- Job: keep the thin side wall of a server tray from bending in when someone grips the open tray.
- Datum: inner face of the wall, underside of the tray, rear edge of the tray.
- The wall is 1 mm steel, 40 mm high, with a 1 mm inside bend radius above a 1 mm floor. It may be pierced, but its outside must stay flush, as the tray slides in a bay with 0.5 mm to spare.
- A circuit board starts 12.5 mm from the wall.
- Free length along the wall: 100 to 152 mm from the rear. A cover closes the top at 40 mm.
- Load: 30 N inward at the wall's top edge.
- Indoor air, 10 to 50 °C.
- 20,000 a year.

The wall needs depth, not thickness, and there is room for some. I fold 1 mm galvanised steel, the same as the wall, into a channel 36 mm tall: a 12.5 mm leg on the wall, a web that stands 5.5 mm into the tray, and a 4.5 mm return lip. The section, with its rounded bends, has about 66 mm⁴ against 1 mm⁴ for the flat leg. With 30 N at the top, 30 mm above the lower fixing, it sees 900 × 3.7 / 66 = 50 MPa if it carries everything.

Two 2.5 mm holes, 10 and 30 mm above the underside, take blind rivets set from outside with flush heads. The lip ends 3 mm short of the holes' centre line, so the rivets' tails stay clear of it. The piece starts at 2.5 mm, just above the tray's bend. It doesn't tie the wall to the floor, so the lowest 10 mm still bend as plain sheet.

A progressive die makes it in one strip, with all bends at 1 mm radius.

The part in FreeCAD (millimetres):

```python
"""Stiffener. x runs from the tray's middle, so the wall's inner face is at x = -104; y runs from the tray's rear edge, z from its underside."""

import FreeCAD as App
import Part
from FreeCAD import Vector

WIDTH = 210
T = 1
BEND_R = 1
SIDE = WIDTH / 2
WALL = SIDE - T  # inside of the side walls
RIVET_HOLE = 2.5
STIFFENER_Y = 138
STIFFENER_RIVETS = [(STIFFENER_Y + 7, 10), (STIFFENER_Y + 7, 30)]

x, y = -WALL + T / 2, STIFFENER_Y
outer_r = BEND_R + T
bend = BEND_R + T / 2  # from the middle line's corner to the start of the bend

up = Vector(0, 0, 1)
left = Vector(bend, bend, 0)
right = Vector(4.5 - bend, bend, 0)

profile = Part.Wire([
    Part.makeLine(Vector(-T / 2, 12, 0), Vector(-T / 2, bend, 0)),
    Part.makeCircle(outer_r, left, up, 180, 270),
    Part.makeLine(Vector(bend, -T / 2, 0), Vector(4.5 - bend, -T / 2, 0)),
    Part.makeCircle(outer_r, right, up, 270, 360),
    Part.makeLine(Vector(4.5 + T / 2, bend, 0), Vector(4.5 + T / 2, 4, 0)),
    Part.makeLine(Vector(4.5 + T / 2, 4, 0), Vector(4.5 - T / 2, 4, 0)),
    Part.makeLine(Vector(4.5 - T / 2, 4, 0), Vector(4.5 - T / 2, bend, 0)),
    Part.makeCircle(BEND_R, right, up, 270, 360),
    Part.makeLine(Vector(4.5 - bend, T / 2, 0), Vector(bend, T / 2, 0)),
    Part.makeCircle(BEND_R, left, up, 180, 270),
    Part.makeLine(Vector(T / 2, bend, 0), Vector(T / 2, 12, 0)),
    Part.makeLine(Vector(T / 2, 12, 0), Vector(-T / 2, 12, 0)),
])
stiffener = Part.Face(profile).extrude(Vector(0, 0, 36))
stiffener.translate(Vector(x, y, 2.5))

rivet_holes = [
    Part.makeCylinder(RIVET_HOLE / 2, 2 * T, Vector(x - T, hole_y, hole_z), Vector(1, 0, 0))
    for hole_y, hole_z in STIFFENER_RIVETS
]

result = stiffener.cut(rivet_holes)
Part.show(result)
```
